Please design the guard behind the robot's arm pedestal. It surrounds the foot of the cable gland there and closes the gap between the pedestal and the left deck rail. Datum: the deck's top on the robot's centreline; y to the left, z up. The pedestal's flat back spans y −75 to 75 and is 90 mm high, with a 3 mm chamfer along its top. It has four M4 threads at y −52 and 22, z 48 and 74. The gland stands at (48, 60); its hexagon is 15 mm across flats, and it is fitted first. The rail's inner face is at y 114, and its top there is at z 80. Somebody may pull the guard's free end with 100 N. It works in dust and wash-down. Quantity: five a year.

A flat plate can do the whole job, so I cut it by laser from 6.35 mm 6061-T6. It covers the pedestal's width and runs on to y 113.5, which leaves 0.5 mm to the rail for fitting.

The top edge is at z 86, just under the pedestal's chamfer, and slopes down to 80 at the rail to match its height. The bottom edge is at z 1, which just clears the deck and lets water drain. For the screws alone it could end at z 38, 10 mm below the lower ones, but that would leave an opening 39 mm wide and 38 mm high beside the pedestal.

A 22 mm hole clears the gland's hexagon, 17.3 mm over its corners. Beyond the pedestal the plate has no hole: nothing needs to pass there, and a second one of 22 mm at (95, 60) would open the gap that the guard should close. Four 4.5 mm holes take the M4 screws. The weakest section runs through the two at y 22: 100 N at the free end, 91.5 mm away, gives 9,150 / 511 = 18 MPa, far below yield.

The model, in build123d:

```python
"""Rear bracket, drawn flat: x here is the brief's y, and y here is its z. The face at z = 0 looks to the rear, and the one at z = THICK lies on the pedestal."""

import math
from functools import cache
from build123d import *

CLEAR = {3: 3.4, 4: 4.5, 5: 5.5, 6: 6.6, 8: 9}
THICK = 6.35
RAIL_T = 7.94
RAIL_Y = 118
PEDESTAL_W = 150
TETHER_GLAND = (48, 60)


def grid(xs, ys):
    return [(x, y) for x in xs for y in ys]


def joined(bends):
    """A face from corners and three-point arcs, with straight lines between them."""
    edges = []
    for this, after in zip(bends, bends[1:] + bends[:1]):
        if len(this) == 3:
            edges.append(Edge.make_three_point_arc(*this))
        if (after[0] - this[-1]).length > 1e-6:
            edges.append(Edge.make_line(this[-1], after[0]))
    face = Face(Wire(edges))
    return face if face.normal_at().Z > 0 else -face


def contour(*points):
    """A polygon of (x, y), or (x, y, radius) where the corner is round."""
    spots, bends = [Vector(*p[:2]) for p in points], []
    for k, (p, spot) in enumerate(zip(points, spots)):
        if len(p) < 3 or not p[2]:
            bends.append([spot])
            continue
        a, b = (spots[k - 1] - spot).normalized(), (spots[(k + 1) % len(spots)] - spot).normalized()
        half = math.acos(a.dot(b)) / 2
        run, rise = p[2] / math.tan(half), p[2] / math.sin(half) - p[2]
        bends.append([spot + a * run, spot + (a + b).normalized() * rise, spot + b * run])
    return joined(bends)


def disc(d, at=(0, 0)):
    return Face(Wire.make_circle(d / 2, Plane((*at, 0))))


def raise_(faces, z0, z1, plane=Plane.XY, mode=Mode.ADD):
    """Extrudes a sketch from z0 to z1 above the plane."""
    faces = faces if isinstance(faces, list) else [faces]
    extrude([plane.offset(z0) * face for face in faces], z1 - z0, dir=plane.z_dir, mode=mode)


def pocket(faces, z0, z1, plane=Plane.XY):
    raise_(faces, z0, z1, plane, Mode.SUBTRACT)


def holes(points, d, z0, z1, plane=Plane.XY):
    pocket([disc(d, p) for p in points], min(z0, z1), max(z0, z1), plane)


BRACKET_SCREWS = grid((-52, 22), (48, 74))


@cache
def make_rear_bracket():
    half = RAIL_Y - RAIL_T / 2 - 0.5
    with BuildPart() as p:
        raise_(contour((-PEDESTAL_W / 2, 1, 3), (half, 1, 3), (half, 80, 6), (70, 86, 6), (-PEDESTAL_W / 2, 86, 3)), 0, THICK)
        holes(BRACKET_SCREWS, CLEAR[4], 0, THICK)
        holes([TETHER_GLAND], 22, 0, THICK)
    return p.part


result = make_rear_bracket()
```
